- The finger piece of a 75 A circuit breaker. It moves a steel yoke and keeps the finger from live metal.
- Datum: the yoke's pivot, yoke upright; x to the load end, z to the front.
- Yoke, live: a web 1.21 mm thick, outer face at z 34.6, 6.6 mm wide in x, with tabs 12.4 mm in x and 15 mm in y.
- Swing: from 1.7° toward the load end to 26° toward the line end.
- Case hood: inside radius 37.9, with a window from 76° to 114.5° (90° is straight up), 8.7 mm wide. It must stay covered throughout.
- A lid's outer face lies at about z 48; the grip must stand clear of it and end below z 72.
- A button stands at x 13.8, its near side at y 6.4.
- Hand force up to 50 N. Users may fit a padlock clip. 200,000 a year; -25 to 70 °C.
- 8 mm over surfaces from yoke to window.

The window is longer than the grip, so the handle needs a skirt that travels with it. Its radius is 37.5 mm, 0.4 mm inside the hood. It runs 5° past the window's edge at each end of the swing, a lap of 3.3 mm. A 19 mm wide saddle lengthens the surface path from the yoke; beside the button the skirt narrows to 12 mm.

A T-slot slides sideways over the yoke's tabs, so no screw is needed near live steel.

The grip is 8 mm thick in the 8.7 mm window. Recesses 3 mm deep on both sides take the padlock clip and leave a 2 mm web. With 50 N at the tip, 19 mm above the recess's foot, bending is 955 N mm / 42 mm³ = 23 MPa, low for PA6-GF30.

Injection moulding parts it on the middle plane, from which slot, recesses and skirt all draft.

The part in build123d (millimetres):

```python
"""Handle."""

from build123d import *

DRAFT = 0.6
SHEET_T = 1.21
HANDLE_ON = 26
HANDLE_RESET = -1.7
YOKE_R = 34.6
YOKE_W = 6.6
YOKE_TABS = 12.4
SKIRT_R = 37.5
SKIRT_W = 19
SKIRT_TAIL_W = 12
SKIRT_LAP = 5
WINDOW = (76, 114.5)
GRIP_ANGLE = 83
GRIP_LEAN = -11.5
CUT, KEEP = Mode.SUBTRACT, Mode.INTERSECT


def turned(point, angle):
    return Vector(point).rotate(Axis.Z, angle)


def polar(radius, angle):
    return turned((radius, 0), angle)


def xyz(point, y=0):
    return [point.X, y, point.Y]


def place(point, angle=0, y=0):
    return Pos(*xyz(point, y)) * Rot(0, -angle, 0)


def outline(*corners, r=0, mode=Mode.ADD):
    """A polygon with rounded corners, for a sketch."""
    with BuildSketch(mode=Mode.PRIVATE) as polygon:
        Polygon(*corners, align=None)
        if r:
            fillet(polygon.vertices(), r)
    add(polygon.sketch, mode=mode)


first, last = WINDOW[0] - HANDLE_ON - SKIRT_LAP, WINDOW[1] - HANDLE_RESET + SKIRT_LAP
grip, saddle = Plane(place(polar(SKIRT_R, GRIP_ANGLE), GRIP_LEAN) * Rot(90, 0, 0)), YOKE_TABS / 2 + 1.9
with BuildPart() as handle:
    with BuildSketch(Plane.XZ):  # the skirt laps the window in every position
        Circle(SKIRT_R)
        Circle(SKIRT_R - 1.4, mode=CUT)
        outline((0, 0), polar(60, first), polar(60, last), mode=KEEP)
    extrude(amount=SKIRT_W / 2, taper=DRAFT)
    with BuildSketch(Plane.XZ):  # the saddle keeps 8 of creepage from the live yoke to the window
        with Locations((0, YOKE_R + 0.6)):
            Rectangle(2 * saddle, 7)
        Circle(SKIRT_R - 0.3, mode=KEEP)
    extrude(amount=SKIRT_W / 2, taper=DRAFT)
    with BuildSketch(Plane.XZ.offset(SKIRT_TAIL_W / 2)):  # its narrow tail passes the button
        with Locations((saddle - 0.2, 0)):
            Rectangle(SKIRT_R, SKIRT_R, align=Align.MIN)
    extrude(amount=SKIRT_W / 2, taper=-DRAFT, mode=CUT)
    with BuildSketch(grip):
        outline((-3, -2), (3, -2), (3, 10), (1.6, 22.1), (-1.6, 22.1), (-3, 10), r=0.7)
    extrude(amount=4, taper=DRAFT)
    with BuildSketch(grip.offset(1)):  # recess for a padlock clip
        outline((-1.6, 3), (1.6, 3), (1.6, 10), (0.6, 20.5), (-0.6, 20.5), (-1.6, 10), r=0.5)
    extrude(amount=3, taper=-DRAFT, mode=CUT)
    with BuildSketch(Plane.XZ):  # T-slot for the yoke's web
        with Locations((0, YOKE_R - SHEET_T / 2 - 0.03)):
            Rectangle(YOKE_TABS + 0.1, SHEET_T + 0.06)
        with Locations((0, YOKE_R - 2.5)):
            Rectangle(YOKE_W + 1.4, 3)
    extrude(amount=SKIRT_W / 2, taper=-DRAFT, mode=CUT)
    mirror(about=Plane.XZ)

result = handle.part
```
